A sliding handle on a hand truck is locked by one of these on each side, so 40,000 are made a year. It crosses a 30 mm tube and the 26 mm handle leg inside it, through 4.5 mm holes that run sideways through the tube's axis. It has to carry 200 N along the tube, stay in when the truck rattles over gravel, and come out and go back by hand without tools. The same pin must also work in a second pair of 30 mm tubes with the same holes. Loads rest against the front of the tube, so nothing may stand forward of it. Outboard there is 100 mm of free room from the tube's axis. It gets wet.

Strength is easy: 200 N in double shear on a 3.5 mm wire is about 10 MPa. Staying in is the real task, so pin, grip and catch are one piece of spring steel wire, bent on a wire former, zinc plated and then baked at once, so that hydrogen from the plating doesn't crack it.

A straight leg passes through both tubes and stands 21 mm out on the far side. Outside the tube the wire turns back in a loop, which reaches 40 mm from the tube's axis and gives the fingers something to pull. The tail returns behind the tube, clear of the load, and touches its back. It then closes in by 1.06 mm past the widest point. The leg can shift back 0.5 mm in its holes, so the tail has to spring only about 0.56 mm to let go. The wire's stiffness there is about 17 N/mm, so with friction of 0.15 the pin comes out at a pull of about 3 N, some 30 times its own weight. Its end flares outwards, which lets it ride over the tube when the pin is pushed home.

All bends have a 6 mm centreline radius, 4.25 mm inside, which is more than the wire's thickness. The 1 mm of play in the holes helps the user find them, and the chamfered tip leads in.

CAD program (CadQuery, mm):

```python
"""Lock pin. The straight leg goes through rail and handle; the tail springs over the rail and keeps it in."""

import math

import cadquery as cq

WIRE, WIRE_R, WIRE_CHAMFER, PIN_OUT, PIN_SLANT, TAIL_SLANT = 3.5, 6, 0.5, 19, 35, 10
PIN_TIP = 36
TAIL_PAST = 6
TAIL_FLARE = 25
TAIL_END = 8
TUBE_D = 30


def pin_corners():
    """From the tip: through the rail, out to the finger loop, back past the rail, and a lead-in. The rail is the origin."""
    def way(angle):
        a = math.radians(angle)
        return cq.Vector(-math.sin(a), math.cos(a), 0)
    knee, touch = cq.Vector(0, -PIN_OUT, 0), way(TAIL_SLANT - 90) * ((TUBE_D + WIRE) / 2)
    out, back = way(PIN_SLANT + 180), way(TAIL_SLANT)
    loop = knee + out * ((touch - knee).cross(back).z / out.cross(back).z)
    neck = touch + back * TAIL_PAST
    return [cq.Vector(0, PIN_TIP, 0), knee, loop, neck, neck + way(-TAIL_FLARE) * TAIL_END]


path = cq.Wire.makePolygon(pin_corners()).fillet(WIRE_R)

pin = (
    cq.Workplane("XZ", origin=(0, PIN_TIP, 0))
    .circle(WIRE / 2)
    .sweep(path)
    .faces("%PLANE")
    .edges()
    .chamfer(WIRE_CHAMFER)
)

result = pin
```
